On a tracked robot each drive motor is a bare drum, 234 mm in diameter, that stands 115 mm out from a steel side plate, and the half that faces the robot's end gets hit by stones and kerbs. A shield is wanted round that half, welded to the side plate, whose edge there is at least 138 mm from the drum's axis. The motor sheds its heat through the drum, and mud and hose water must be able to get out again; 120 a year.

The shield has to fit between the drum's 117 mm radius and the plate's edge at 138 mm. A curved sheet with an inside radius of 132 mm leaves 15 mm of air over the drum, and its 135 mm outside still has 3 mm of plate beside it for the weld.

It is 3 mm mild steel, laser-cut flat and rolled, with no tool to pay for. The arc is 150°, centred on the side that meets obstacles; the rest of the drum stays open to the air. The sheet is 97 mm wide, so the drum's last 18 mm show.

Six 24 mm holes, in two rows of three, let air in and water and mud out. They are cut before rolling.

The part in FreeCAD (millimetres):

```python
"""Drive guard."""

import math
import FreeCAD as App
import Part
from FreeCAD import Vector

SHEET = 3
BELT_U = 465
SPAN_HALF = 76
INNER_T = 12
INNER_U = BELT_U - SPAN_HALF - INNER_T
GUARD_R, GUARD_U, GUARD_ARC, GUARD_HOLE, GUARD_STEP, GUARD_ROWS = 132, 280, 150, 24, 33, (25, 72)
UP = Vector(0, 0, 1)


def sin(angle):
    return math.sin(math.radians(angle))


def cos(angle):
    return math.cos(math.radians(angle))


def bore(shape, d, places, depth):
    """Holes that go in at each place, against its Z."""
    return shape.cut([Part.makeCylinder(d / 2, depth, origin, -z) for origin, z in places])


def round_about(d, z, angles):
    """Places on a cylinder about Z that look outward."""
    return [(Vector(d / 2 * cos(a), d / 2 * sin(a), z), Vector(cos(a), sin(a), 0)) for a in angles]


width = INNER_U - GUARD_U
guard = Part.makeCylinder(GUARD_R + SHEET, width, Vector(0, 0, 0), UP, GUARD_ARC)
guard = guard.cut(Part.makeCylinder(GUARD_R, width))
guard.rotate(Vector(0, 0, 0), UP, -GUARD_ARC / 2)
guard = bore(guard, GUARD_HOLE, [p for z in GUARD_ROWS for p in round_about(2 * GUARD_R + 10, z, (-GUARD_STEP, 0, GUARD_STEP))], 10)

result = guard
Part.show(result)
```
